Flux from two magnets, 22 x 12 x 3 mm, goes down through this plate into a fixed pole below; a gripper has five in a row at a 7.5 mm pitch, 4000 a year. With z 0 at its lower end, the magnets lie on both faces from z 3.5 to 15.5 with 0.1 mm of glue, and the pole offers three 90 degree vees at an 8 mm pitch, with bottoms at z -1 and crests at z 2.5, to be approached to a vertical gap of 0.5 mm. A carrier above z 15.5 has 4.4 mm slots outward from x ±4.2, 7.5 mm high and rounded to 1.6 mm in their inner corners, with 3 mm pins at x ±8.3, z 19.25. The plate rises 12 mm into a steel channel 26 mm wide, its edges running between guides 24.74 mm apart.

The pitch less a magnet and two glue lines leaves 4.3 mm, all of it steel to carry the flux of two magnets. The blank is laser-cut from mild steel; faces and edges are ground, because glue lines and guides depend on them, and the teeth are milled.

Three 90 degree teeth with 1 mm flat tips match the vees. A flat end would pull much harder on the pole and resist lifting. The width of 24.5 mm leaves 0.12 mm to each guide.

Two ears, 5.4 mm wide and 6.75 mm high, stand in the carrier's slots, with 3.03 mm holes for the pins. At the foot of the ears the shoulders slope at 30 degrees from the vertical and lead the plate into the channel. Bevels of 0.5 mm along the tips lead the magnets in between the plates.

The part in FreeCAD (millimetres):

```python
"""Pole plate, drawn lying flat: y is the height above the tips, which the brief calls z, and the thickness runs along z from 0."""

import math
import FreeCAD as App
import Part
from FreeCAD import Vector

DEPTH = 54
DOWEL_SLIP = 3.03
POLE_L = 24.5
VEE_PITCH, TIP_W = 8, 1
VEE_DEPTH = (VEE_PITCH - TIP_W) / 2
MAGNET_H = 12
PLATE_T = 4.3
PLATE_R = 0.5
PLATE_LEAD_IN, PLATE_SLOPE = 0.5, 30  # the tips lead the magnets in, the sloping shoulders lead the plate into the shunt
PLATE_H = VEE_DEPTH + MAGNET_H
CARRIER_H = 7.5
LIP_H = 1.5
EAR_X = 5.6
EAR_OUTER_X = 11
EAR_H = 6.75
PACK_PIN_X, PACK_PIN_Z = (EAR_X + EAR_OUTER_X) / 2, CARRIER_H / 2


def bevels(shape, size, *corners):
    """Cuts a 45 degree bevel or vee right through, at each of these points of the YZ plane."""
    diamonds = []
    for y, z in corners:
        points = [(y + size, z), (y, z + size), (y - size, z), (y, z - size), (y + size, z)]
        outline = Part.makePolygon([Vector(-DEPTH, py, pz) for py, pz in points])
        diamonds.append(Part.Face(outline).extrude(Vector(2 * DEPTH, 0, 0)))
    return shape.cut(diamonds)


def rounded_polygon(corners):
    points = [Vector(x, y, 0) for x, y, _ in corners]
    edges = []
    ends = []  # where the outline enters and leaves each corner
    for i, (_, _, r) in enumerate(corners):
        corner = points[i]
        if not r:
            ends.append((corner, corner))
            continue
        back = (points[i - 1] - corner).normalize()
        ahead = (points[(i + 1) % len(points)] - corner).normalize()
        half = back.getAngle(ahead) / 2
        start = corner + back * (r / math.tan(half))
        end = corner + ahead * (r / math.tan(half))
        middle = corner + (back + ahead).normalize() * (r / math.sin(half) - r)
        ends.append((start, end))
    for i, (start, end) in enumerate(ends):
        r = corners[i][2]
        if r:
            corner = points[i]
            inward = (start + end) * 0.5 - corner
            half = (start - corner).getAngle(inward)
            middle = corner + inward.normalize() * (r / math.sin(half) - r)
            edges.append(Part.Arc(start, middle, end).toShape())
        edges.append(Part.LineSegment(end, ends[(i + 1) % len(ends)][0]).toShape())
    return Part.Face(Part.Wire(edges))


def both_sides(right):
    return right + [(-x, y, r) for x, y, r in reversed(right)]


def plate_corners(width=POLE_L):
    """A pole plate from its three teeth up to the two ears that stand in the carrier: x, y and corner radius."""
    ear_top, outer_tip, slope_top = PLATE_H + EAR_H, VEE_PITCH + TIP_W / 2, PLATE_H + LIP_H
    teeth = [(TIP_W / 2, 0, 0), (VEE_PITCH / 2, VEE_DEPTH, 0), (outer_tip - TIP_W, 0, 0), (outer_tip, 0, 0), (width / 2, width / 2 - outer_tip, 0)]
    shoulder = [(width / 2, slope_top - (width / 2 - EAR_OUTER_X) / math.tan(math.radians(PLATE_SLOPE)), PLATE_R), (EAR_OUTER_X, slope_top, PLATE_R)]
    ear = [(EAR_OUTER_X, ear_top, 2 * PLATE_R), (EAR_X, ear_top, 2 * PLATE_R), (EAR_X, PLATE_H, PLATE_R)]
    return both_sides(teeth + shoulder + ear)


plate = rounded_polygon(plate_corners()).extrude(Vector(0, 0, PLATE_T))
plate = bevels(plate, PLATE_LEAD_IN, *[(y, z) for y in (0, PLATE_H + EAR_H) for z in (0, PLATE_T)])
for x in (-PACK_PIN_X, PACK_PIN_X):
    plate = plate.cut(Part.makeCylinder(DOWEL_SLIP / 2, PLATE_T, Vector(x, PLATE_H + PACK_PIN_Z, 0)))

result = plate
Part.show(result)
```
